- Holds the lower edge of a plastic side panel on a mobile robot.
- It stands on a flat steel base plate, part of a weldment; the plate's top is the datum.
- The panel is 3 mm thick and leans inward by 3 degrees toward the top. Its lower edge runs 1 mm above the base plate.
- An M6 screw, square to the panel, enters its outer face 16.7 mm above the base plate and reaches 7.4 mm beyond its inner face.
- The panel comes off for service from outside, with no access behind it.
- Someone may pull on the panel: allow 300 N at the screw.
- 1,200 a year.

With no access from behind, the thread has to be in the tab itself. I use 6.35 mm S235 plate, which gives the M6 screw about six turns, and weld it to the base plate with a 4 mm fillet along the inner face only: the panel covers the outer face almost down to the plate, and a bead there would hold it off. The blank is laser cut, 24 mm wide and 31 mm high, with 5 mm corners at the top; milling the foot brings the inner face to 30 mm.

The tab leans with the panel so that it lies flat against the panel's inner face. A square-cut foot would then stand on one edge, so the foot is milled at 3 degrees; the outer face ends up 0.33 mm longer than the inner one. The thread sits 16.2 mm up the tab, which puts it on the screw's axis.

A pull of 300 N there gives 4.9 N m at the foot. Over 24 x 6.35² / 6 = 161 mm³ that is 30 MPa. The foot tips on its outer edge, so the fillet takes 4900 / 6.35 = 770 N, and the 300 N besides. Over its throat of 24 x 2.8 = 67 mm² that is 16 MPa, so the weld is lightly loaded too.

The part in CadQuery (millimetres):

```python
"""Panel tab. It leans with the side panel; its foot is bevelled to stand flat on the base plate.

Drawn lying down: the inner face is on z = 0, the panel's side faces +z, and y runs up the tab from the foot.
"""

import math
import cadquery as cq


def sin(a):
    return math.sin(math.radians(a))


def cos(a):
    return math.cos(math.radians(a))


def tan(a):
    return math.tan(math.radians(a))


T6 = 6.35
T8 = 7.94
BASE_Z = 23.4
FLOOR = BASE_Z + T8
DRAFT = 3
WALL = 3
PANEL_SCREW_Z = 48
PANEL_TAB = (24, 30, 5)

TAB_HOLE = (PANEL_SCREW_Z - FLOOR - (WALL + T6) * sin(DRAFT)) / cos(DRAFT)

result = (
    cq.Workplane("YZ")
    .polyline([(0, 0), (PANEL_TAB[1], 0), (PANEL_TAB[1], T6), (-T6 * tan(DRAFT), T6)])
    .close()
    .extrude(PANEL_TAB[0] / 2, both=True)
    .edges("|Z and >Y")
    .fillet(PANEL_TAB[2])
    .faces(">Z")
    .workplane(origin=(0, TAB_HOLE, T6))
    .hole(6)
)
```
